- Fills the opening in a sander's table round the 3/8 inch sleeve, which is 11.1 mm outside, spins and strokes.
- Datum: the sleeve's axis. The table's recess is 176 across, bored 5 deep; the throat under it is 136 across.
- Rests on four M5 countersunk levelling screws with a cross recess, at (±58.5, ±49.5), which are turned from above with the insert in place.
- A 4 mm pin at (0, 87) stops it turning.
- Dust and air pass down through it to a port of 95 mm bore, at 8.5 m³/min.
- Carries hand pressure and work up to 25 kg; small pieces mustn't tip in.
- Lifted out by hand to change sleeves.
- Serves with the table level. The table tilts up to 45 degrees, and for that an oval insert takes this one's place.
- 1,500 a year.

A close opening and a free air path pull against each other. A 16 mm hole leaves 2.5 mm round the sleeve, which supports small work, but only about 100 mm² for air. The port has 7,090.

So I add five rings of slots, 5.5 mm wide, too narrow for work to tip into. Together they open about 6,060 mm². The outer ring ends at 67.8 mm radius, just inside the throat, so every slot leads to air. Each ring has four webs, and every second ring is turned by 45 degrees, so that no web lines up with the next.

The plate is 3 mm mild steel, 175 across for an easy fit in the recess. Four holes over the levelling screws are for a screwdriver, and a notch at the rim takes the pin. These holes are 7 mm, because an M5 cross recess takes a PH2 screwdriver, whose blade is 6 mm; at the slots' 5.5 mm it wouldn't pass. The screws' 9.3 mm heads still carry the plate, on 1.15 mm all round.

All of it is flat outline, so one laser program cuts it without a tool. Tumbling takes off the burrs, and the plate is blackened.

The model, in FreeCAD:

```python
"""Small round insert. For the 3/8 inch sleeve."""

import math
import FreeCAD as App
import Part
from FreeCAD import Vector

SIDES = (1, -1)
INSERT_D = 175
INSERT_T = 3
INSERT_SLOT_W = 5.5
INSERT_WEB = 8
INSERT_PIN_Y = 87
INSERT_PIN_D = 4
LEVEL_SCREWS = [(sx * 58.5, sy * 49.5) for sx in SIDES for sy in SIDES]
DRIVER_HOLE_D = 7  # passes the 6 mm blade of a PH2 screwdriver
width = 16
rings = [(17, 0), (29, 45), (41, 0), (53, 45), (65, 0)]
slots = 4


def polar(radius, angle):
    return Vector(radius * math.cos(angle), radius * math.sin(angle), 0)


def arc_slot(radius, start, end):
    """A round-ended slot along an arc about the origin, angles in radians."""
    r = INSERT_SLOT_W / 2
    middle = (start + end) / 2
    start_tip = polar(radius, start) + polar(r, start - math.pi / 2)
    end_tip = polar(radius, end) + polar(r, end + math.pi / 2)
    wire = Part.Wire([
        Part.Arc(polar(radius + r, start), polar(radius + r, middle), polar(radius + r, end)).toShape(),
        Part.Arc(polar(radius + r, end), end_tip, polar(radius - r, end)).toShape(),
        Part.Arc(polar(radius - r, end), polar(radius - r, middle), polar(radius - r, start)).toShape(),
        Part.Arc(polar(radius - r, start), start_tip, polar(radius + r, start)).toShape(),
    ])
    return Part.Face(wire).extrude(Vector(0, 0, INSERT_T))


# disc with the pin notch in its rim
pin_r = (INSERT_PIN_D + 0.4) / 2
pin_y = INSERT_PIN_Y + 2 - 4.2 / 2
rim_y = math.sqrt((INSERT_D / 2) ** 2 - pin_r ** 2)
rim_left = Vector(-pin_r, rim_y, 0)
rim_right = Vector(pin_r, rim_y, 0)
pin_left = Vector(-pin_r, pin_y, 0)
pin_right = Vector(pin_r, pin_y, 0)
outline = Part.Wire([
    Part.Arc(rim_left, Vector(0, -INSERT_D / 2, 0), rim_right).toShape(),
    Part.LineSegment(rim_right, pin_right).toShape(),
    Part.Arc(pin_right, Vector(0, pin_y - pin_r, 0), pin_left).toShape(),
    Part.LineSegment(pin_left, rim_left).toShape(),
])
disc = Part.Face(outline).extrude(Vector(0, 0, INSERT_T))

cuts = [Part.makeCylinder(width / 2, INSERT_T)]
for radius, first in rings:
    half = 180 / slots - math.degrees(math.asin((INSERT_SLOT_W + INSERT_WEB) / (2 * radius)))
    for k in range(slots):
        middle = first + (k + 0.5) * 360 / slots
        cuts.append(arc_slot(radius, math.radians(middle - half), math.radians(middle + half)))
for x, y in LEVEL_SCREWS:  # for a screwdriver to the levelling screws
    cuts.append(Part.makeCylinder(DRIVER_HOLE_D / 2, INSERT_T, Vector(x, y, 0)))

result = disc.cut(cuts)
Part.show(result)
```
